A weatherproofed control box hangs on the left of a lifter's mast, as seen from the front, and this part forms its front, back and mast side; a floor, a top and a screwed lid close the rest. From the middle of the mast side, forward and up positive, the mast has M8 threads at -20 and -100, each 125 mm above and below, and 30 mm cable holes at (-60, 123) and (-110, 5). Inside go three footed units of 130 x 105, 100 x 80 and 44 x 56 mm, up to 72 mm deep, and a small fuse box on the front wall. Five instruments with 22 mm necks and heads up to 52 mm must be readable from behind. The lid takes six M5 screws. The contents weigh a few kilograms; 150 a year.

I fold the three sides and two lips for the lid from one 3 mm DC01 sheet, which leaves no welds at the upright corners. It measures 280 mm long, 290 high and 188 deep. The length and height take the three units side by side and over each other. The depth lets the five instruments stand in two staggered columns, 72 and 125 mm out, without their heads touching. The lips are 20 mm wide and have 6.4 mm holes for clinch nuts, because 3 mm of sheet is thin for an M5 thread. The units hang on clinched studs in 6 mm holes, so nothing has to be held from behind against the mast. Those stud and nut holes are drilled after bending; the others are cut by laser.

CAD program (CadQuery, mm):

```python
"""Left box wall."""

import cadquery as cq

CLEAR = {5: 5.5, 6: 6.6, 8: 9, 10: 11, 12: 13.5, 16: 17.5, 20: 22}  # ISO 273 medium
WAY_D = 30
MAST_WAYS = [(1640, 1030), (1690, 912)]
BOX_Y, BOX_Z, BOX_L, BOX_H, BOX_D, BOX_T, BOX_LIP = 1580, 907, 280, 290, 188, 3, 20
BOX_SCREWS = [(y, w) for y in (20, 100) for w in (-125, 125)]  # back and up from the middle
LID_SCREWS = [(u, w) for u in (-128, 128) for w in (-120, 0, 120)]
PANEL_HOLE = 22.5  # IEC 60947-5-1 panel hole
REAR_DEVICES = {"Isolator": (-70, 125), "Battery gauge": (20, 125), "Alarm": (100, 125)}  # up, out
VACUUM_GAUGES = [(-25, 72), (60, 72)]
FUSE_BOX_AT = (51, 128)  # up, out
PANEL_UNITS = {  # forward, up, length, height, depth
    "Traction controller": (-25, -55, 130, 105, 52),
    "Radio and relay unit": (-40, 60, 100, 80, 42),
    "Main contactor": (72, 70, 44, 56, 72),
}
CLINCH_HOLE = 6.4  # for an M5 self-clinching nut


def feet(size):
    """The screw holes in the two feet of a bought unit."""
    return [(-size[0] / 2 - 8, 0), (size[0] / 2 + 8, 0)]


HANDS = (1, -1)
UNIT_STUDS = [(u + du, w) for u, w, *size in PANEL_UNITS.values() for du, _ in feet(size)]
FUSE_BOX_SCREWS = [(FUSE_BOX_AT[0], FUSE_BOX_AT[1] + hand * 18) for hand in HANDS]


def drills(d, spots, plane, origin=(0, 0, 0)):
    """Round cutters through one sheet thickness, along the plane's normal."""
    return cq.Workplane(plane, origin=origin).pushPoints(spots).circle(d / 2).extrude(BOX_T)


hand = -1

u, r = BOX_L / 2, 2 * BOX_T + 1

# folded sheet: a rounded tube, open between the two lips
inside = (
    cq.Workplane("XY", origin=(0, 0, BOX_T))
    .box(BOX_L - 2 * BOX_T, BOX_H, BOX_D - 2 * BOX_T, centered=(True, True, False))
    .edges("|Y")
    .fillet(r - BOX_T)
)
opening = cq.Workplane("XY", origin=(0, 0, BOX_D - BOX_T)).box(
    BOX_L - 2 * BOX_LIP, BOX_H, BOX_T, centered=(True, True, False)
)
part = (
    cq.Workplane("XY")
    .box(BOX_L, BOX_H, BOX_D, centered=(True, True, False))
    .edges("|Y")
    .fillet(r)
    .cut(inside)
    .cut(opening)
)

part = (
    part.cut(drills(CLEAR[8], [(hand * y, w) for y, w in BOX_SCREWS], "XY"))
    .cut(drills(WAY_D, [(hand * (y - BOX_Y), z - BOX_Z) for y, z in MAST_WAYS], "XY"))
    .cut(drills(CLINCH_HOLE, LID_SCREWS, "XY", (0, 0, BOX_D - BOX_T)))
    .cut(drills(6, UNIT_STUDS, "XY"))  # clinch studs
    .cut(drills(PANEL_HOLE, [*REAR_DEVICES.values(), *VACUUM_GAUGES], "YZ", (-u, 0, 0)))
    .cut(drills(CLEAR[5], FUSE_BOX_SCREWS, "YZ", (u - BOX_T, 0, 0)))
)

result = part
```
